- Closes the front end of a conveyor's side beam and is the abutment for the belt's tension spring.
- Datum: middle of the beam's end face, which is 20 wide and 80 high. M5 threads, 15 deep, lie 30 above and 30 below it.
- On the datum's axis an M4 cap screw (head 7 across, 4 high) runs back to the roller's axle. A die spring, 8 outside and 13.25 long as fitted, sits under its head and pushes the cap toward the beam with 200 N.
- Behind the cap, the beam has an open slot 11.2 high for the axle.
- The user turns the tension screw from the front. Hands and sleeves pass this end, so no screw head may stand out.
- Indoors; 3,000 a year.

The spring presses the cap onto the beam, so the two M5 screws only locate it. I mill it from 20 mm 6061 plate, as wide as the beam, and anodise it.

Spring and screw head together are 17.25 long. A nose 28.5 deep takes a 9 mm bore, 20.5 deep, and hides the head 3 mm inside. That leaves an 8 mm floor with a 4.5 hole. The floor bridges the 11.2 slot: 200 × 11.2/4 = 560 N mm on about 165 mm³ is 3.4 MPa.

The front is one arc from the beam's top edge to its bottom edge, so there is no corner to catch a sleeve. At the M5 screws the arc has fallen back to 16 mm. Their 9 mm seats stop 6 mm from the beam, which still sinks the heads and lets an M5 × 16 engage by 10 mm.

The part in CadQuery (millimetres):

```python
"""Front cap."""

import cadquery as cq

CLEARANCE = {2: 2.4, 2.5: 2.9, 3: 3.4, 4: 4.5, 5: 5.5}
HEAD_ROOM = {3: 6, 4: 7.5, 5: 9}
CELL = 20
BASE_H = 80
CAP_SCREW_Z = 1.5 * CELL
FRONT_CAP_L, FRONT_CAP_SEAT, TENSION_SEAT = 28.5, 6, 8
DIE_SPRING_D = 8

CAP_SCREWS = [(0, -CAP_SCREW_Z), (0, CAP_SCREW_Z)]


def make_front_cap():
    return (
        cq.Workplane("XZ")
        .moveTo(0, BASE_H / 2)
        .threePointArc((-FRONT_CAP_L, 0), (0, -BASE_H / 2))
        .close()
        .extrude(CELL / 2, both=True)
        .copyWorkplane(cq.Workplane("YZ", origin=(-FRONT_CAP_L, 0, 0)))
        .pushPoints(CAP_SCREWS)
        .circle(HEAD_ROOM[5] / 2)
        .cutBlind(FRONT_CAP_L - FRONT_CAP_SEAT)
        .pushPoints(CAP_SCREWS)
        .circle(CLEARANCE[5] / 2)
        .cutBlind(FRONT_CAP_L)
        .pushPoints([(0, 0)])
        .circle((DIE_SPRING_D + 1) / 2)
        .cutBlind(FRONT_CAP_L - TENSION_SEAT)
        .pushPoints([(0, 0)])
        .circle(CLEARANCE[4] / 2)
        .cutBlind(FRONT_CAP_L)
    )


result = make_front_cap()
```
